A motor controller for up to 58.8 V lies over the metal floor of a drone's pod, and its live pins must never touch metal. Take the heat sink's centre on the floor as zero. The sink is a hat profile 66 mm long in x, with flanges 1.6 mm thick and 92 mm wide in y; its middle is 68 mm wide and 6.4 mm high. The hat's ends are open, and spray can enter them through the floor's window. The board's back is 7.6 mm up and covers x ±32, y -56 to 82. Pins stand out up to 4.4 mm behind it at y -50 and 75. Spacers of 6 mm stand on the flanges at x ±27, y ±41. The floor is flat to a radius of 103 mm. It runs from -15 to 50 °C, 400 a year.

Two jobs meet in one piece: insulate the floor and flanges under the pins, and shut the hat's open ends. It could be moulded, but printing needs no tool, and a moved pin or spacer then asks only for a new file. So it is printed in PA12, which insulates.

A 0.8 mm roof lies 1.8 mm above the floor and clears the 1.6 mm flanges. Its top is at 2.6 mm, while an uncut pin reaches down to 3.2 mm, so even that one stays clear. The liner is 68.8 x 146.4 mm and covers y -60 to 84 inside, beyond both rows of pins and the board's ends.

Round the hat's middle, 1.2 mm walls rise to 6.4 mm, level with its top. Those across x close the open ends, and all stand 0.2 mm off the sink, a gap for sealant. Four 6.4 mm holes let the spacers through to the flanges and hold them upright while the board is laid on.

CAD program (CadQuery, mm):

```python
"""Board liner. From the cup's floor; it is sealed to that and, all round, to the sink. It roofs the sink's flanges, shuts the hat's ends and holds the spacers."""

import cadquery as cq

DECK_W = 92
POSTS = (54, 82)
PAD_T, PAD_SQUEEZE, BOARD_SPACER = 1.5, 0.3, (3.2, 6, 6)  # the ceramic-filled pad (3 W/mK) insulates the board's back; bore, diameter and length of the spacers that set its squeeze
SINK = (66, DECK_W, 1.6)
SINK_TOP_W, SINK_H = 68, SINK[2] + BOARD_SPACER[2] - PAD_T + PAD_SQUEEZE  # its raised middle holds the board 7.6 off the cup's floor
LINER_Y, LINER_T, LINER_WALL, LINER_PLAY = (-60, 84), 0.8, 1.2, 0.2  # insulates floor and flanges under all five terminals
BOTTOM = (True, True, False)

width, length, ceiling = SINK[0] + 2 * LINER_PLAY, LINER_Y[1] - LINER_Y[0], SINK[2] + LINER_PLAY
middle = cq.Workplane("XY", origin=(0, sum(LINER_Y) / 2, 0))

outside = (
    middle.box(width + 2 * LINER_WALL, length + 2 * LINER_WALL, ceiling + LINER_T, centered=BOTTOM)
    .edges("|Z")
    .fillet(3)
)
hat = cq.Workplane("XY").box(
    width + 2 * LINER_WALL, SINK_TOP_W + 2 * (LINER_PLAY + LINER_WALL), SINK_H, centered=BOTTOM
)
inside = middle.box(width, length, ceiling, centered=BOTTOM).edges("|Z").fillet(3 - LINER_WALL)
hat_inside = cq.Workplane("XY").box(width, SINK_TOP_W + 2 * LINER_PLAY, SINK_H, centered=BOTTOM)
spacers = (
    cq.Workplane("XY")
    .rarray(*POSTS, 2, 2)
    .circle(BOARD_SPACER[1] / 2 + LINER_PLAY)
    .extrude(SINK_H)
)

result = outside.union(hat).cut(inside).cut(hat_inside).cut(spacers)
```
